- This is the input gear of a robot's shoulder reducer, carried on the motor's shaft.
- Datum: the motor's mounting face, measured toward the reducer.
- Shaft: 35 mm diameter, end at 60 mm, M8 thread in the end; key 10 mm wide, from 8 to 36 mm.
- Lip seal, pressed into the housing: 52 mm track, 10 to 18 mm.
- Reducer: three gears of 56 teeth, module 1.5, spaced evenly on a 54 mm radius, their teeth from 143 to 155 mm. The way in to them is a 56 mm hole.
- Torque: 23.5 N m continuous, 55 N m peak, both ways, at up to 4,810 rpm.
- Runs in grease; the motor must come off with this gear attached.
- Quantity: 1,000 yearly.

The gears' 54 mm radius less their own 42 mm leaves a 12 mm pitch radius: 16 teeth of module 1.5. The 27 mm tips pass the reducer's hole easily.

Three evenly spaced gears balance their side forces on the pinion, so it needs no bearing at its far end. A slim 20 mm neck, 68 mm long, reaches from the hub to the teeth. With its 9 mm screw hole it sees 37 MPa of torsion at 55 N m.

Each mesh carries 55/(3 × 0.012) = 1.5 kN on 12 mm of face. That calls for hard teeth, so the piece is 16MnCr5, turned, hobbed and case-hardened. The motor bore and the seal's 52 mm track are ground.

The teeth run from 140 to 156 mm and cover the gears at both ends. A long M8 screw pulls the bore's floor onto the shaft's end, which sets the position. The key carries the torque.

The seal stays in the housing, so the hub's far end, at 72 mm, is pushed through its lip whenever the motor is fitted. A plain 0.4 mm chamfer would leave that end 51.2 mm across, and could cut the lip. So a 20° lead-in runs from 52 down to 48 mm over the last 5.5 mm. It is ground too, and the corner where it meets the 52 mm is polished round.

The part in CadQuery (millimetres):

```python
"""Shoulder pinion."""

import math
import cadquery as cq

EDGE = 0.4  # chamfer on turned and cut edges


def polar(radius, angle):
    return radius * math.cos(math.radians(angle)), radius * math.sin(math.radians(angle))


class Teeth:
    def __init__(self, module, count, start, end):
        self.module = module
        self.count = count
        self.start = start
        self.end = end

    @property
    def radius(self):
        return self.module * self.count / 2

    @property
    def tip(self):
        return self.module * (self.count + 2)


class Turned:
    """A round piece along z from start: (diameter, z where it ends) outside and inside."""

    def __init__(self, outside, inside=(), start=0):
        self.outside = outside
        self.inside = inside
        self.start = start


KEYWAY = {15: (5, 2.3), 19: (6, 2.8), 22: (6, 2.8), 30: (5, 2.3), 35: (10, 3.3), 50: (5, 2.3)}  # bore: width, depth in the hub
MOTOR_KEY = {19: 14, 22: 16, 35: 28}  # shaft: length of its key
BACKLASH = 0.05  # off each finished tooth, so 0.1 in a mesh
SHOULDER_PINION_TEETH = Teeth(1.5, 16, 140, 156)
SHOULDER_PINION = Turned(((52, 72), (20, 140), (SHOULDER_PINION_TEETH.tip, 156)), ((35, 60), (9, 156)), 8)
SEAL_LEAD = (48, 5.5)  # a smooth 20 degree cone on the hub's far end, which opens the seal's lip: diameter at the end, length


def spin(points):
    """Revolves (radius, z) corners about z."""
    return cq.Workplane("XZ").polyline(points).close().revolve(360, (0, 0, 0), (0, 1, 0))


def flank(teeth):
    """(radius, angle from the middle of the gap) up one hobbed flank: the trochoid of the hob's tip, then the involute."""
    m, r, pressure = teeth.module, teeth.radius, math.radians(20)
    tip, half = 0.25 * m, math.pi * m / 4 + BACKLASH / 2
    cuts = [(half - m * math.tan(pressure) - tip / math.cos(pressure) + tip * math.cos(a), m + tip * math.sin(a), a) for a in map(math.radians, (90, 60, 42, 30, 23))]
    line = [(math.hypot(v / math.tan(a), r - v), math.atan2(v / math.tan(a), r - v) + (u - v / math.tan(a)) / r) for u, v, a in cuts]
    low, involute = max(line[-1][0] + 0.25 * m, r * math.cos(pressure) + 0.1 * m), lambda a: math.tan(a) - a
    for k in range(6):
        radius = low + (r + m - low) * k / 5
        line.append((radius, half / r + involute(math.acos(r * math.cos(pressure) / radius)) - involute(pressure)))
    return [(radius, math.degrees(angle)) for radius, angle in line]


def hob(teeth):
    side, step = flank(teeth), 360 / teeth.count
    rim = cq.Workplane("XY", origin=(0, 0, teeth.start)).moveTo(*polar(*side[0]))
    for k in range(teeth.count):
        up = [polar(r, k * step + a) for r, a in side]
        down = [polar(r, (k + 1) * step - a) for r, a in side[::-1]]
        if k:
            rim = rim.lineTo(*up[0])
        rim = rim.spline(up[1:], includeCurrent=True).lineTo(*down[0]).spline(down[1:], includeCurrent=True)
    return rim.close().extrude(teeth.end - teeth.start)


def keyway_relief(blank):
    """The groove (diameter, from, to) in which the keyway of a blind bore runs out."""
    d = blank.inside[0][0]
    end = blank.start + MOTOR_KEY[d] + 2
    return d + 2 * KEYWAY[d][1] + 2, end, end + 6


blank = SHOULDER_PINION
teeth = SHOULDER_PINION_TEETH

(hub_d, hub_end), (shaft_d, shaft_end) = blank.outside[:2]
(bore_d, bore_end), (hole_d, hole_end) = blank.inside
lead_d, lead_l = SEAL_LEAD
relief_d, relief_start, relief_end = keyway_relief(blank)
key_width, key_depth = KEYWAY[bore_d]

# hub and shaft
gear = spin([
    (0, blank.start),
    (hub_d / 2 - EDGE, blank.start),
    (hub_d / 2, blank.start + EDGE),
    (hub_d / 2, hub_end - lead_l),
    (lead_d / 2, hub_end),
    (shaft_d / 2, hub_end),
    (shaft_d / 2, shaft_end - EDGE),
    (shaft_d / 2 - EDGE, shaft_end),
    (0, shaft_end),
])
gear = gear.union(hob(teeth))

# stepped bore
gear = gear.cut(spin([
    (0, blank.start),
    (bore_d / 2 + EDGE, blank.start),
    (bore_d / 2, blank.start + EDGE),
    (bore_d / 2, bore_end),
    (hole_d / 2, bore_end),
    (hole_d / 2, hole_end),
    (0, hole_end),
]))

# keyway and its relief
gear = gear.cut(
    cq.Workplane("XY", origin=(0, 0, relief_start)).circle(relief_d / 2).extrude(relief_end - relief_start)
)
gear = gear.cut(
    cq.Workplane("XY", origin=(0, 0, blank.start))
    .box(bore_d / 2 + key_depth, key_width, relief_start - blank.start, centered=(False, True, False))
)

result = gear
```
